This is the rear wall of a bench-top fume enclosure with clear acrylic sides. Heights are from the bench, depths from the rear edge of the side walls.

- The side walls stand 764 mm apart, and this part sets that spacing.
- Hand knobs with M6 studs come through each side wall 19 mm in from its rear edge, at heights of 14, 340 and 685 mm. The studs reach 11 mm past the wall's inner face and need threads to pull on.
- A steel flange under the roof hangs down to 756 mm, its rear face 30 mm in. The panel laps it from behind. There is room up to 830 mm.
- An air sensor with a 10 mm threaded stem and a nut goes through at 616 mm, 90 mm left of centre seen from the front.
- Nothing may stick out past the side walls' rear edge.
- It should brighten the work space and keep the frame square.

Six threads at the edges and a flat face 30 mm in from the rear suggest a shallow pan. It is laser-cut from 1 mm galvanised steel, bent on four sides and powder-coated white to throw light back on the work.

The pan is 764 mm wide, so the knobs draw the side walls against it and the spacing is right. Its side flanges are 28 mm deep and end 2 mm short of the walls' rear edge. Each has three 8.7 mm holes for self-clinching M6 nuts, 11 mm behind the face, well clear of the bend.

At 795 mm high it laps the roof's flange by about 38 mm. The top and bottom flanges are 14 mm deep, since they only stiffen the sheet. Every flange stops 3 mm short of the corners, which lets the brake fold all four without tearing. The sensor's hole is 10.2 mm.

The part in OpenSCAD (millimetres):

```openscad
// Back panel, lying face up. The origin is the middle of its front face, 397.5 above the bench
// and 30 in from the side walls' rear edge; x points right seen from the front, y up the wall, z to the front.
// BACK_Y and BACK_KNOBS keep the installed places: depth from that rear edge (minus is inward), and height from the bench.

$fn = 96;

THIN = 1;  // sheet; the inside radius of a bend is one thickness
CLINCH_6 = 8.7;  // self-clinching nut: shank
WIDTH = 780;
PANEL = 8;
INNER = WIDTH / 2 - PANEL;
BACK_Y = -30;
BACK_H = 795;
BACK_FLANGE = 28;
BACK_RETURN = 14;
FOOT_KNOB_Z = 14;
BACK_KNOBS = [for (z = [FOOT_KNOB_Z, 340, 685]) [-19, z]];
PROBE_X = -90;
PROBE_Z = 616;
PROBE_D = 10;
eps = 0.01;

// A rectangle under y = 0 with its two upper corners rounded.
module round_top(span, depth, r) {
    hull() {
        for (side = [-1, 1])
            translate([side * (span / 2 - r), -r])
                circle(r);
        translate([-span / 2, -depth])
            square([span, depth - r]);
    }
}

// The section of a bent sheet with a flange down at each end.
module folded(span, depth, t) {
    difference() {
        round_top(span, depth, 2 * t);
        translate([0, -t])
            round_top(span - 2 * t, depth - t + eps, t);
    }
}

// A sheet under z = 0 with four flanges bent down, and relieved corners.
module pan(length, width, end_depth, side_depth, t) {
    rotate([90, 0, 0])
        linear_extrude(width - 4 * t - 2, center = true)
            folded(length, end_depth, t);
    rotate([90, 0, 90])
        linear_extrude(length - 4 * t - 2, center = true)
            folded(width, side_depth, t);
}

difference() {
    pan(2 * INNER, BACK_H, BACK_FLANGE, BACK_RETURN, THIN);

    for (knob = BACK_KNOBS)
        translate([0, knob[1] - BACK_H / 2, BACK_Y - knob[0]])
            rotate([90, 0, 90])
                cylinder(h = 2 * INNER + 2 * eps, d = CLINCH_6, center = true);

    translate([PROBE_X, PROBE_Z - BACK_H / 2, -THIN - eps])
        cylinder(h = THIN + 2 * eps, r = PROBE_D / 2 + 0.1);
}
```
